Inside a hot sampling valve, this part passes the drive shaft's motion to the rotor and carries the stop pin that ends each 36 degree stroke. Zero is the valve's mounting face, and forward is toward the rotor.

It turns in a 14 mm bore that runs from -7.5 to +3.5. The shaft ends in a 10 mm round fork with its tip at -2; the fork's slot is 3.3 wide and 4.2 deep, and straddles the pin. The pin is 3.175 × 15.875 mm with its axis at -3.8. One end stands out to 9.3 mm radius and meets the stops; the other must stay inside the bore.

The rotor's tab is 1.6 thick and 5.7 wide, runs parallel to the pin, lies 0.6 mm off centre (to the left, seen from the rotor with the pin's long end up) and ends at +0.45. The rotor's collar begins at +3.75. The rotor may settle by 0.9 mm.

Stall is 1.4 N m, which puts 172 N on the pin's end. 225 °C, no lubricant, 500,000 strokes, 1,500 pieces a year.

The pin is loaded at one end only, so 172 N pushes this part sideways in its bore at every stop. It therefore needs bearing length on both sides of the pin. A cylinder 13.95 mm across and 10 long gives that, from -7.2 to +2.8, with the pin 3.4 mm from its rear end.

It runs dry and hot, so the material is 420 stainless, turned, then hardened and ground.

A cup 10.2 mm wide and 5.9 deep lets the fork reach the pin itself. Stall torque then goes from fork to pin to stop, and the driver's wall is spared it. The pin's hole is ground 0.012 mm under size for a press fit. It runs right through, so without a mark the pin is easily pressed in from the wrong end; the rotor then sits half a turn out, and the valve's two positions change places. A laser-marked dot on the rear face, 0.8 mm across and 0.1 deep, therefore shows the end where the pin goes in and stands out, which is +x in the program. The dot stays in sight until the shaft goes in, so the pin can be checked against it.

The front has a slot 1.75 wide and 3.3 deep, 0.6 mm off centre like the tab, with 0.4 mm lead-ins. Tab and collar both stand 0.95 mm clear, so a settling rotor rests on its seat and not here.

The part in CadQuery (millimetres):

```python
"""Driver. z = 0 is its rear end, 7.2 behind the valve's mounting face; +z points to the rotor."""

import cadquery as cq

EDGE = 0.3  # lead-in and broken edge
FORK_END_D = 10
SKIRT_BORE = 14
DRIVER_D, DRIVER_Z, DRIVER_L, DRIVER_CUP, DRIVER_CUP_DEPTH = SKIRT_BORE - 0.05, -7.2, 10, FORK_END_D + 0.2, 5.9
STOP_PIN_D = 3.175
STOP_PIN_Z = -3.8
STOP_PIN_PRESS = 0.012
DOT_D, DOT_DEPTH = 0.8, 0.1  # laser-marked on the rear face, at the end where the stop pin stands out
TAB_T = 1.6
TAB_PLAY = 0.15
TAB_SLOT_DEPTH = 3.3
TAB_LEAD = 0.4
TAB_OFFSET = 0.6  # tab and slot lie off centre, so that the rotor seats one way round only


def slot_section(width, depth, lead, top, middle=0):
    """The section of a slot along x, with a lead-in on both flanks."""
    side = [(width / 2, top - depth), (width / 2, top - lead), (width / 2 + lead, top)]
    points = [(middle + y, z) for y, z in side] + [(middle - y, z) for y, z in side[::-1]]
    return cq.Workplane("YZ").polyline(points).close()


cup = cq.Workplane("XY").circle(DRIVER_CUP / 2).extrude(DRIVER_CUP_DEPTH)
slot = slot_section(TAB_T + TAB_PLAY, TAB_SLOT_DEPTH, TAB_LEAD, DRIVER_L, TAB_OFFSET).extrude(DRIVER_D, both=True)
stop_pin_hole = (
    cq.Workplane("YZ")
    .center(0, STOP_PIN_Z - DRIVER_Z)
    .circle((STOP_PIN_D - STOP_PIN_PRESS) / 2)
    .extrude(DRIVER_D, both=True)
)
dot = cq.Workplane("XY").center((DRIVER_D + DRIVER_CUP) / 4, 0).circle(DOT_D / 2).extrude(DOT_DEPTH)

driver = (
    cq.Workplane("XY")
    .circle(DRIVER_D / 2)
    .extrude(DRIVER_L)
    .cut(cup)
    .faces("<Z or >Z")
    .edges()
    .chamfer(EDGE)
    .cut(slot)
    .cut(stop_pin_hole)
    .cut(dot)
)

result = driver
```
